- Clamps a row of bearing inner rings, with their spacers, on the end of a robot's elbow pin. Datum: outer face of the last inner ring.
- Last bearing: 17 x 30 x 7 mm; its inner ring's face reaches 21.2 mm in diameter. The seal and outer ring must not be touched.
- Pin: M10 thread, 20 mm deep; its end stands 1.0 mm below the datum, 0.3 mm at the worst tolerances.
- Around it: a turning lever with a 22 mm opening, 2 mm deep.
- Clamping force 8 kN, under reversing load. Tightened from outside with a hexagon key.
- Dry, dusty hall; 80 a year.

A standard cap screw has no head that fits the narrow ring face, so I turn one from 42CrMo4. Its flange is 21 mm across: it covers the inner ring, stays off the seal, and turns in the lever's opening with 0.5 mm all round. It is 2 mm thick and so fills the opening's depth.

The pin ends below the ring, so the flange always bears on the ring and never on the pin. The M10 shank is 17 mm long and reaches 16 mm into the pin. Under the flange a groove of 7.7 mm lets the thread run out. That is the weakest section, and 8 kN gives 172 MPa there.

The head is 17 mm across and rises 7.5 mm above the ring. It holds a broached 6 mm hexagon, 4 mm deep, over a drilled relief.

CAD program (CadQuery, mm):

```python
"""Crank screw."""

import math

import cadquery as cq

EDGE = 1
SMALL_EDGE = 0.5
PIN_HEAD_D, PIN_HEAD, PIN_KEY = 17, 7.5, 6
END_THREAD = 10
END_THREAD_L = 17
RELIEF_D, RELIEF_L = 7.7, 2.65
END_FLANGE_D, END_FLANGE_T = 21, 2

# half section (r, z)
corners = [
    (0, -END_THREAD_L),
    (END_THREAD / 2 - EDGE, -END_THREAD_L),
    (END_THREAD / 2, -END_THREAD_L + EDGE),
    (END_THREAD / 2, -RELIEF_L),
    (RELIEF_D / 2, -RELIEF_L),
    (RELIEF_D / 2, 0),
    (END_FLANGE_D / 2, 0),
    (END_FLANGE_D / 2, END_FLANGE_T),
    (PIN_HEAD_D / 2, END_FLANGE_T),
    (PIN_HEAD_D / 2, PIN_HEAD - SMALL_EDGE),
    (PIN_HEAD_D / 2 - SMALL_EDGE, PIN_HEAD),
    (0, PIN_HEAD),
]

# A shank with a round head that has a hexagon socket.
socket = (
    cq.Workplane("XY", origin=(0, 0, PIN_HEAD))
    .polygon(6, PIN_KEY / math.cos(math.pi / 6))
    .extrude(-(PIN_KEY - 2))
)

result = (
    cq.Workplane("XZ")
    .polyline(corners)
    .close()
    .revolve(360, (0, 0, 0), (0, 1, 0))
    .cut(socket)
    .faces(">Z")
    .workplane(origin=(0, 0, PIN_HEAD))
    .hole(PIN_KEY, PIN_KEY - 1)
)
```
